A pool-cleaning robot needs a guard between a brush roller and the lid above it, which also keeps the lid's hinge bar in its hooks and stops the open lid; 80,000 are needed a year. Measured outward and up from the hinge axis, the chassis offers a flat shelf underside at -10 mm, with pilot holes for 3.9 mm screws at -15 mm out and ±30 and ±120 mm across; the roller's axis lies at +25, -51 mm, with brush tips at 48 mm radius over ±159 mm, and the 4.4 mm hinge bar sits under hooks centred ±64.5 mm across. At 30° open the lid's underside, which then rises outward at 8.3°, passes 4.5 mm above the axis level at 42.5 mm out, where a 4 mm thick chassis fork, which runs out from under the shelf at mid-width with its top above the shelf's underside, stands up to -4.5 mm, and a 30 N push on the lid's edge, 199 mm from the hinge, must be carried there in chlorinated water and sun.

The lid's push arrives multiplied by its lever: 30 x 199 / 42.5 = 140 N. A 2.2 mm sheet would bend under that, so the stop, an upright rib 26 mm wide and 2.2 mm thick, stands directly over the fork and passes the load down into it. Its top is cut to the slope of the open lid, so the two meet on a face.

The guard is injection moulded in polycarbonate, which is tough enough for knocks from a dropped lid. It must be a UV-stabilised grade, as plain polycarbonate yellows and turns brittle in the sun. From a flat flange under the shelf it arches over the roller and clears the brush tips by just over 1 mm. Cheeks close its ends beyond the brushes.

Four small cradles, two at each hook, reach under and outside the hinge bar with 0.25 mm of play. The bar can turn but can't drop out. A 5 mm slot in the flange clears the fork, and four 4.4 mm holes take the screws.

The part in build123d (millimetres):

```python
"""Roller guard. Clear; its flange is screwed under the chassis' shelf and closes the lid's hinge.
X is outward, Y across and Z up; the hinge axis lies at x = 147, z = 95."""

import math
from build123d import *

DRAFT = 0.7  # degrees
PLAY = 0.25  # a side, on moulded running fits
CLEAR = 4.4
HINGE_X, HINGE_Z = 147, 95
LID_SWING = 30
SHELF_Z = 85
HOOK_Y = 64.5
BAR = 4.4
STOP_X, FORK_TOP = 189.5, 90.5  # where an open lid lies on its guard, and the guard on the fork
GUARD_SCREW_X, GUARD_SCREW_Y = 132, (-120, -30, 30, 120)
LIP_LOW = [(143, 89.7), (196, 131.5)]
GUARD_Y, GUARD_T = 162, 2.2
LEG_SPLAY = 3


def tan(degrees):
    return math.tan(math.radians(degrees))


def polar(r, degrees):
    return r * math.cos(math.radians(degrees)), r * math.sin(math.radians(degrees))


def point(axis, u, v, h):
    """A sketch point (u, v) at h along the axis. "leg" sketches, which lean by LEG_SPLAY, aren't used here."""
    if axis == "leg":
        rise, out = polar(v, LEG_SPLAY)
        return Vector(u, h + out, rise)
    return Vector({"x": (h, u, v), "y": (u, h, v), "z": (u, v, h)}[axis])


def rect(u0, u1, v0, v1, r=0):
    return [(u0, v0, r), (u1, v0, r), (u1, v1, r), (u0, v1, r)]


def rounded(corners, inset):
    """Runs of points (two a line, three an arc) round corners (u, v, radius), moved inward by inset."""
    spots = [complex(c[0], c[1]) for c in corners]
    hand = math.copysign(1, sum((a.conjugate() * b).imag for a, b in zip(spots, spots[1:] + spots[:1])))
    bends = []
    for k, (spot, corner) in enumerate(zip(spots, corners)):
        a, b = spot - spots[k - 1], spots[(k + 1) % len(spots)] - spot
        a, b = a / abs(a), b / abs(b)
        turn = math.atan2((b / a).imag, (b / a).real)
        normal = 1j * (a + b) / abs(a + b)
        spot += hand * normal * inset / math.cos(turn / 2)
        if len(corner) > 2 and corner[2]:
            r = math.copysign(max(corner[2] - inset * math.copysign(1, hand * turn), 0.3), turn)
            reach = r * math.tan(turn / 2)
            bends.append([spot - a * reach, spot + normal * r * (1 / math.cos(turn / 2) - 1), spot + b * reach])
        else:
            bends.append([spot])
    runs = []
    for bend, after in zip(bends, bends[1:] + bends[:1]):
        runs += [bend] * (len(bend) > 1) + [[bend[-1], after[0]]]
    return [[(p.real, p.imag) for p in run] for run in runs]


def sketch(axis, shape, h, inset=0):
    """A closed wire at h. shape: a list of corners, or a function that gives the runs for an inset."""
    edges = []
    for run in shape(inset) if callable(shape) else rounded(shape, inset):
        spots = [point(axis, u, v, h) for u, v in run]
        edges.append(Edge.make_line(*spots) if len(run) == 2 else Edge.make_three_point_arc(*spots) if len(run) == 3 else Edge.make_spline(spots))
    return Wire(edges)


def stepped(axis, shape, *levels):
    """The shape extruded through levels (h, inset)."""
    return Solid.make_loft([sketch(axis, shape, h, inset) for h, inset in levels], ruled=True)


def pad(axis, shape, h0, h1, draft=DRAFT, inset=0):
    """The shape extruded from h0 to h1, narrowing by the draft."""
    if not draft:
        return Solid.extrude(Face(sketch(axis, shape, h0, inset)), point(axis, 0, 0, h1 - h0))
    return stepped(axis, shape, (h0, inset), (h1, inset + abs(h1 - h0) * tan(draft)))


def box(x0, x1, y0, y1, z0, z1):
    return Solid.make_box(x1 - x0, y1 - y0, z1 - z0, Plane((x0, y0, z0)))


def sides(*solids):
    """On the left and on the right."""
    return [s for solid in solids for s in (solid, solid.mirror(Plane.XZ))]


def cut(solids):
    add(solids, mode=Mode.SUBTRACT)


def shifted(points, inset):
    """A curve that runs left to right, moved down along its normals."""
    out = []
    for k, (u, v) in enumerate(points):
        (u0, v0), (u1, v1) = points[max(k - 1, 0)], points[min(k + 1, len(points) - 1)]
        length = math.hypot(u1 - u0, v1 - v0)
        out.append((u + inset * (v1 - v0) / length, v - inset * (u1 - u0) / length))
    return out


def below(line, drop=0):
    """All that lies under a sloping line (x, z), lowered by drop."""
    (x0, z0), (x1, z1) = line
    return pad("y", [(x, z0 + (x - x0) * (z1 - z0) / (x1 - x0) - drop) for x in (105, 240)] + [(240, 30), (105, 30)], -190, 190, 0)


GUARD = [(126, SHELF_Z), (141, SHELF_Z, 3), (152, 91.8, 10), (171, 96.8, 40), (191, 92.6, 2), (194, 96.5)]  # its upper face
GUARD_UNDER = [(*spot, *corner[2:]) for spot, corner in zip(shifted([c[:2] for c in GUARD], GUARD_T), GUARD)]

with BuildPart() as guard:
    add(pad("y", GUARD + GUARD_UNDER[::-1], -GUARD_Y, GUARD_Y, 0))
    cheek = [(152, 90.6), (171, 95.8, 40), (191, 91.6), (192, 83), (172, 86.5, 35), (157, 83)]
    add(sides(pad("y", cheek, GUARD_Y - 3, GUARD_Y, 0) & pad("z", rect(140, 200, GUARD_Y - 2.2, GUARD_Y), 96, 80, 1)))
    low = HINGE_Z - BAR / 2 - PLAY
    seat = [(HINGE_X - 2, 86.5), (HINGE_X + 5, 90.8), (HINGE_X + 4.9, HINGE_Z + 1), (HINGE_X + BAR / 2 + PLAY, HINGE_Z + 1), (HINGE_X + BAR / 2 + PLAY - 0.05, low, 1.5), (HINGE_X - 1.9, low)]
    add(sides(*[pad("y", seat, y - 2, y + 2, 0) & pad("z", rect(140, 160, y - 1.3, y + 1.3), 80, 96, 1) for y in (HOOK_Y - 4.5, HOOK_Y + 4.5)]))
    stop = below(LIP_LOW).rotate(Axis((HINGE_X, 0, HINGE_Z), (0, 1, 0)), LID_SWING)
    add(pad("z", rect(STOP_X - 1.1, STOP_X + 1.1, -13, 13), FORK_TOP + 1.5, 105, 1) & stop)  # stops the lid, over the chassis' fork
    cut(box(120, 157, -2.5, 2.5, 70, 95))
    with Locations([(GUARD_SCREW_X, y, SHELF_Z) for y in GUARD_SCREW_Y]):
        Hole(CLEAR / 2, 3)

result = guard.part
```
